Air from a fan has to go through a heat sink in our laser marker's head and not around it. Design the hood that carries the fan and guides the air.

The sink is 63.7 wide and 140 long. Its foot is 6 thick, and its fins run lengthwise and end 40 above its underside. From its middle, it has M3 threads in both flanks at y ±50, 3 up. The laser below is narrower than the sink by 5 mm or more on each side.

The fan is 60 square and 15 thick, weighs 40 g and has a 57 mm mouth and four holes on 50 square. It sits on top, centred at y -35, blowing down. All air must leave at the rear end, y 70, into a duct whose window reaches 41 up. The front end has to be shut. Beside the sink there is room to 37 mm right of its middle. The air stays below 50 °C. 2,000 per year.

The hood only guides air and carries a 40 g fan, so 1.5 mm 5052 sheet is enough. It is cut by laser and bent three times: two sides and a front flap, all down from the roof.

The sides lie directly on the sink's flanks, and the roof's underside is 41 up. That leaves 1 mm over the fins, so nearly all the air passes between them, and it matches the upper edge of the duct's window. The front flap reaches down to 3 up, 3 mm over the face of the sink's foot, and shuts that end but for 1.5 mm at each corner. The rear stays open.

The roof has a 57 mm hole, as wide as the fan's mouth, and four 3 mm holes on 50 square for pressed-in studs that hold the fan.

The sides run 2 mm past the sink's underside, beside the narrower laser. The screw holes are only 3 up, and this skirt leaves 3.3 mm of metal under them instead of 1.3.

The model, in CadQuery:

```python
"""Shroud."""

import cadquery as cq

LASER_L = 140
SINK_T, SINK_REAR, FIN_T, FIN_PITCH, FIN_H, FINS = 6, LASER_L / 2, 0.7, 3.5, 34, 19
SINK_W = (FINS - 1) * FIN_PITCH + FIN_T
SHROUD_T, SHROUD_SCREW_Y = 1.5, (-50, 50)
SHROUD_H, SHROUD_SKIRT = SINK_T + FIN_H + 1 + SHROUD_T, 2
FAN_Y = -35
FAN_PITCH = 50
FAN_BORE = 57
FAN_STUD_D = 3
CLEARANCE = {2: 2.2, 2.5: 2.9, 3: 3.4, 4: 4.5, 5: 5.5}
ABOVE = (True, False, False)

front, rear, flat = -LASER_L / 2 + SHROUD_T, SINK_REAR, SINK_W / 2 - SHROUD_T

# each bend has an inner radius of one thickness
channel_inside = (
    cq.Workplane("XY", origin=(0, front, -SHROUD_SKIRT))
    .box(SINK_W, rear - front, SHROUD_H + SHROUD_SKIRT - SHROUD_T, centered=ABOVE)
    .edges("|Y and >Z")
    .fillet(SHROUD_T)
)
channel = (
    cq.Workplane("XY", origin=(0, front, -SHROUD_SKIRT))
    .box(SINK_W + 2 * SHROUD_T, rear - front, SHROUD_H + SHROUD_SKIRT, centered=ABOVE)
    .edges("|Y and >Z")
    .fillet(2 * SHROUD_T)
    .cut(channel_inside)
)

# shuts the fins' front
flap_inside = (
    cq.Workplane("XY", origin=(0, front - SHROUD_T, SINK_T / 2))
    .box(2 * flat, SHROUD_T - front, SHROUD_H - SHROUD_T - SINK_T / 2, centered=ABOVE)
    .edges("|X and >Z and <Y")
    .fillet(SHROUD_T)
)
flap = (
    cq.Workplane("XY", origin=(0, front - 2 * SHROUD_T, SINK_T / 2))
    .box(2 * flat, 2 * SHROUD_T - front, SHROUD_H - SINK_T / 2, centered=ABOVE)
    .edges("|X and >Z and <Y")
    .fillet(2 * SHROUD_T)
    .cut(flap_inside)
)

fan = cq.Workplane("XY", origin=(0, FAN_Y, SHROUD_H))
fan_bore = fan.circle(FAN_BORE / 2).extrude(-SHROUD_T)
fan_studs = (
    fan.rect(FAN_PITCH, FAN_PITCH, forConstruction=True)
    .vertices()
    .circle(FAN_STUD_D / 2)
    .extrude(-SHROUD_T)
)
screw_holes = (
    cq.Workplane("YZ")
    .pushPoints([(y, SINK_T / 2) for y in SHROUD_SCREW_Y])
    .circle(CLEARANCE[3] / 2)
    .extrude(SINK_W, both=True)
)

result = channel.union(flap).cut(fan_bore).cut(fan_studs).cut(screw_holes)
```
